An operator steers a lifting arm by a handle that stands off from its upright drop tube, and this part bridges the gap. Measured level from the tube's axis, it starts at the flat face of a clamp at 40 mm, 38 mm wide between its rounded edges and 60 mm high, and ends at the flat face of the handle's post at 275 mm, which is 30 mm wide over edges rounded to 3 mm. Besides steering forces it must survive a palm's blow of 400 N on the stop button, directed at the drop tube, 100 mm to the side of the stay's axis and 66 mm below it. The handle should be light. It is used indoors, and 120 are made a year.

The blow is off-centre both ways, so the stay bends about both axes at once. A square tube suits that and meets both neighbours with flat ends that only need a saw cut. I choose 30 x 30 x 2 mm in S235, 235 mm long. It matches the post's width and leaves a ledge on the clamp for the weld. On the post its side walls land on the rounded edges, and the weld fills the groove there.

The blow bends it with 400 x 0.100 = 40 N m sideways and 400 x 0.066 = 26 N m upright. At a corner these add up to about 34 MPa, with 2 MPa more from the direct push. A thinner wall would carry it too, but is harder to weld to a solid clamp.

Welding shuts both ends. A 4 mm hole in the middle of the underside lets the hot air out.

The part in build123d (millimetres):

```python
"""Handle stay. x = 0 is the clamp's face, 40 mm from the drop tube's axis; z points up."""

from build123d import *

CLAMP_BACK = 40
STAY = 30
STAY_WALL = 2
STAY_R = 3
POST_DEEP = 20
LOOP_X = 285
DOWN = (Align.CENTER, Align.CENTER, Align.MAX)


def holes(points, d, plane=Plane.XY, depth=None):
    """Plain holes, right through or so deep under the plane."""
    with Locations(*[plane.location * Pos(*p) for p in points]):
        Cylinder(d / 2, depth or 600, align=DOWN if depth else Align.CENTER, mode=Mode.SUBTRACT)


def box_section(w, h, wall, r):
    with BuildSketch(Plane.YZ) as shape:
        RectangleRounded(w, h, r)
        RectangleRounded(w - 2 * wall, h - 2 * wall, r - wall, mode=Mode.SUBTRACT)
    return shape.sketch


STAY_L, STAY_VENT = LOOP_X - POST_DEEP / 2 - CLAMP_BACK, 4

with BuildPart() as stay:
    extrude(box_section(STAY, STAY, STAY_WALL, STAY_R), amount=STAY_L)
    holes([(STAY_L / 2, 0)], STAY_VENT, Plane.XY, STAY)

result = stay.part
```
